Fitters reach a robot's base-joint screws and harness through a 72 mm round opening in the shoulder's flat deck, which must then be closed against dust and splashes. Centred on that opening, the deck has M3 threads at ±41 mm front to back and ±18 mm across, and a 5 mm wide foam ring round the hole, in a rebate that reaches 82.6 mm diameter. A cast stop begins 44.5 mm to one side, the upper arm's drum turns about 14 mm above the deck, nothing loads the lid but a hand, and the yearly need is 600.

A flat plate is enough, because the rebate already sets the foam's squeeze. It is laser-cut from 2 mm 5052 aluminium, which needs no tool of its own, and painted.

The middle is a disc of 43 mm radius. It covers the rebate with 1.7 mm to spare all round and stays 1.5 mm short of the cast stop. Four ears with 6 mm corners reach out to the screws, so the plate is long only where it must be.

The holes are 3.4 mm for M3. Plate and screw heads together rise 5 mm, well below the turning drum.

The model, in OpenSCAD:

```openscad
// Shoulder lid.

$fn = 192;

CLEAR_3 = 3.4;
SHEET = 2;
LID = [[39, -19, 6], [39, 19, 6], [0, 0, 43], [-39, 19, 6], [-39, -19, 6]];
LID_SCREWS = [for (x = [-41, 41], y = [-18, 18]) [x, y]];


module outline(circles) {
    hull()
        for (c = circles)
            translate([c[0], c[1]])
                circle(r = c[2]);
}

// An outline with holes of diameter d at points through it.
module plate(circles, thickness, points, d) {
    linear_extrude(height = thickness)
        difference() {
            outline(circles);
            for (p = points)
                translate(p)
                    circle(d = d);
        }
}


plate(LID, SHEET, LID_SCREWS, CLEAR_3);
```
